When a robot's drive wheel rides over a bump, its suspension arm rises until it meets a rubber disc. This part holds that disc down from the chassis rail.

- Rail: mild steel, 25 wide, underside level. It is the datum.
- The disc's lower face must lie 124 mm below the rail.
- The disc is 25 mm across and 8 thick. It sits on a mild-steel pad, 25 square and 8 thick, with an M8 hole through its middle, that belongs to the post's foot.
- The arm strikes the disc's edge, 12.5 mm off centre, with up to 1,360 N upward.
- Dry, indoors, under covers; coated together with the frame.
- Two per robot, 400 a year.

Pad and disc take 16 of the 124 mm, so the post is 108 long. It only has to stand a push from below, slightly off centre.

I use the square tube that suits the rail's width, 25 × 25 × 2 in S235. It is sawn square at both ends and welded to rail and pad without any fitting. The push gives 1,360 / 177 = 8 MPa, and its offset 1,360 × 12.5 / 1,230 = 14 MPa more. Together that is 22 MPa, under a tenth of the steel's yield. A thinner wall would carry it too, but 2 mm is easier to weld without burning through.

A 3.3 mm hole halfway up one wall lets hot air out during welding. The pad's own hole does so too, as the disc is not yet on it, so this one could be left out.

The model, in CadQuery:

```python
"""Stop post. Welded under a rail; the disc under its foot ends the drive wheel's rise. z = 0 is the foot, on the pad; the rail's underside is at z = 108."""

import cadquery as cq

TUBE = 25
TUBE_WALL = 2
TUBE_R = 3
VENT_HOLE = 3.3
STOP_POST_L = 108


def rounded_bar(width, radius, length):
    return (
        cq.Workplane("XY")
        .rect(width, width)
        .extrude(length)
        .edges("|Z")
        .fillet(radius)
    )


piece = rounded_bar(TUBE, TUBE_R, STOP_POST_L).cut(
    rounded_bar(TUBE - 2 * TUBE_WALL, TUBE_R - TUBE_WALL, STOP_POST_L)
)

weld_vent = (
    cq.Workplane("XZ", origin=(0, -TUBE / 2, STOP_POST_L / 2))
    .circle(VENT_HOLE / 2)
    .extrude(-TUBE_WALL)
)

result = piece.cut(weld_vent)
```
